Outer side of a robot's track frame. Datum: x rearward from the pod's front, z up from the ground, in mm.

- Road axles, 14 mm ends: x = 155, 435, 715 at z = 103. Drive axle, the same: 864, 153.
- Idler axle, 14 mm: z = 153, sliding from x = 36 to 124.
- Motor axle: 775, 392, sliding 3 back and 14 forward along 45 degrees up and forward. Its torque block has a tongue 44 along the slide, 20 across and 9 deep. A screw turned from the rear pushes it.
- Brake: three 10 mm screw heads, 6 high, on a 112 circle round the motor axle, at 15, 135 and 255 degrees from rearward. They travel with it and pass on 30 Nm.
- Shell: M10 screws at x = 193, 313, 514, 632, z = 150; M8 at 735, 465.
- Track tensioner: two M5 at x = 2, z = 153 ± 11.5.
- Load: 1,226 N, at worst all on the middle road axle.
- Deck underside: z = 505. Mud. 60 a year.

Everything lies in one plane, so this is one laser-cut 10 mm plate of 7075-T6, tapped and anodised.

A rail 36 mm high links the axles, with three hangers down to the road axles and a tower up to the motor. With all load on the middle axle and a quarter of it entering at each M10 screw, the rail sees 93 Nm beside the hanger: 93,000 / 2,160 mm³ = 43 MPa.

Axle holes are 14.3 mm, and the idler has a slot of that width. The motor's window is 61 x 20.3 mm: the tongue plus 17 mm of travel. An M5 thread in the plate's edge behind it takes the jack screw.

Three 10.4 mm slots, parallel to the window, guide the brake's screw heads. They bear only square to the slide, with 0.2 mm of play on each side. The head at 135 degrees has twice the others' lever, so it touches first and takes the torque alone: 30 Nm / 56 mm = 536 N, with the motor axle, which centres the brake, as the other half of the couple. The brake needs no bracket and follows the motor. An opening in the tower's foot saves about 0.12 kg.

The model, in CadQuery:

```python
"""Outer frame plate. The heads of the brake's three screws run in its slots: they take the brake's torque and go with the motor.
Drawn lying flat: x is the brief's x, y is the brief's z, and the thickness runs along z."""

import cadquery as cq
from math import cos, radians, sin, tan

FRAME_BOLTS = [(x, 150) for x in (193, 313, 514, 632)]
TOWER_BOLT = (735, 465)
VENT_AT = (775, 400)
BELT_T = 10
CLEAT_H = 18
WHEEL_R = 75
ROAD_X, ROAD_Z = (155, 435, 715), CLEAT_H + BELT_T + WHEEL_R
RAIL_Z = ROAD_Z + 50
IDLER_X = 54
DRIVE_X = 864
FRAME_T = 10
RAIL_H = 36
RAIL_X = (-6, 890)
PILOT_D = 14
IDLER_TRAVEL = (-18, 70)  # forward it takes up 34 mm of track; back, with the front road wheel out, the lugs lift over the tyres
LUG_L = 16
LUG_SCREW = 11.5
MOTOR_X = VENT_AT[0]
MOTOR_Z = 392
SLIDE_ANGLE, MOTOR_SLIDE = 135, (-3, 14)  # up and forward: 12.7 mm more between motor and drive axle, which takes up 3% of wear in the chain that joins them
TORQUE_TONGUE = (44, 20, FRAME_T - 1)
JACK_FACE = -45
BRAKE_PCD = 112
PEG_SLOT = 10.4
BRAKE_BOLTS = [(MOTOR_X + BRAKE_PCD / 2 * cos(radians(SLIDE_ANGLE + a)), MOTOR_Z + BRAKE_PCD / 2 * sin(radians(SLIDE_ANGLE + a))) for a in (0, 120, 240)]


def outline(corners):
    """A polygon through (u, w, corner radius)."""
    points = [cq.Vector(u, w, 0) for u, w, _ in corners]
    sketch = cq.Workplane("XY")
    for i, (_, _, radius) in enumerate(corners):
        corner = points[i]
        back = (points[i - 1] - corner).normalized()
        ahead = (points[(i + 1) % len(points)] - corner).normalized()
        half = back.getAngle(ahead) / 2
        start = corner + back * (radius / tan(half))
        middle = corner + (back + ahead).normalized() * (radius / sin(half) - radius)
        end = corner + ahead * (radius / tan(half))
        sketch = sketch.lineTo(start.x, start.y) if i else sketch.moveTo(start.x, start.y)
        sketch = sketch.threePointArc((middle.x, middle.y), (end.x, end.y))
    return sketch.close()


LUG_X = RAIL_X[0] + LUG_L / 2
LUG_SCREWS = [(LUG_X, RAIL_Z + dz) for dz in (-LUG_SCREW, LUG_SCREW)]
OUTER_TAPS = {10: FRAME_BOLTS, 8: [TOWER_BOLT], 5: LUG_SCREWS}
SLIDE_WAY = (cos(radians(SLIDE_ANGLE)), sin(radians(SLIDE_ANGLE)))
SLIDE_L, SLIDE_MIDDLE = MOTOR_SLIDE[1] - MOTOR_SLIDE[0], sum(MOTOR_SLIDE) / 2
JACK_TAP = MOTOR_SLIDE[0] - TORQUE_TONGUE[0] / 2 - JACK_FACE


def slid(along, across=0, start=(MOTOR_X, MOTOR_Z)):
    """A point in side view, measured along the motor's slide and across it, up and to the rear."""
    return start[0] + along * SLIDE_WAY[0] + across * SLIDE_WAY[1], start[1] + along * SLIDE_WAY[1] - across * SLIDE_WAY[0]


RAIL_LOW, RAIL_HIGH = RAIL_Z - RAIL_H / 2, RAIL_Z + RAIL_H / 2


def frame_blank(tail, taps):
    """What the track frame's sides share: a rail with three hangers and the idler's slot, and the motor tower.
    The torque block slides in the tower's window, pushed by a jack screw in the edge behind it."""
    low, high = RAIL_LOW, RAIL_HIGH
    hangers = [c for x in ROAD_X for c in ((x - 30, low, 8), (x - 16, ROAD_Z - 17, 14), (x + 16, ROAD_Z - 17, 14), (x + 30, low, 8))]
    tower = [(850, high, 15), (828, 270, 30), (*slid(JACK_FACE, -20), 8), (*slid(JACK_FACE, 58), 12), (828, 491, 12), (716, 491, 12), (703, 358, 30), (740, 220, 30), (725, high, 15)]
    window = (
        cq.Workplane(cq.Plane(origin=(*slid(SLIDE_MIDDLE), 0), xDir=(*SLIDE_WAY, 0), normal=(0, 0, 1)))
        .rect(TORQUE_TONGUE[0] + SLIDE_L, TORQUE_TONGUE[1] + 0.3)
        .extrude(FRAME_T)
        .edges("|Z")
        .fillet(2)
    )
    jack_hole = (
        cq.Workplane(cq.Plane(origin=(*slid(JACK_FACE), FRAME_T / 2), xDir=(0, 0, 1), normal=(*SLIDE_WAY, 0)))
        .circle(5 / 2)
        .extrude(JACK_TAP + 1)
    )
    plate = (
        outline([(RAIL_X[0], low, 2), *hangers, *tail, *tower, (RAIL_X[0], high, 2)])
        .extrude(FRAME_T)
        .pushPoints([(IDLER_X + sum(IDLER_TRAVEL) / 2, RAIL_Z)])
        .slot2D(IDLER_TRAVEL[1] - IDLER_TRAVEL[0] + PILOT_D + 0.3, PILOT_D + 0.3)
        .cutBlind(FRAME_T)
        .cut(window)
        .cut(jack_hole)
    )
    for thread, spots in taps.items():
        plate = plate.pushPoints(spots).circle(thread / 2).cutBlind(FRAME_T)
    return plate


FIXED_AXLES = [(x, ROAD_Z) for x in ROAD_X] + [(DRIVE_X, RAIL_Z)]

result = (
    frame_blank([(RAIL_X[1], RAIL_LOW, 10), (RAIL_X[1], RAIL_HIGH, 10)], OUTER_TAPS)
    .cut(outline([(762, 215, 10), (814, 215, 10), (783, 312, 10), (742, 312, 10)]).extrude(FRAME_T))
    .pushPoints([slid(SLIDE_MIDDLE, start=spot) for spot in BRAKE_BOLTS])
    .slot2D(SLIDE_L + PEG_SLOT, PEG_SLOT, SLIDE_ANGLE)
    .cutBlind(FRAME_T)
    .pushPoints(FIXED_AXLES)
    .circle((PILOT_D + 0.3) / 2)
    .cutBlind(FRAME_T)
)
```
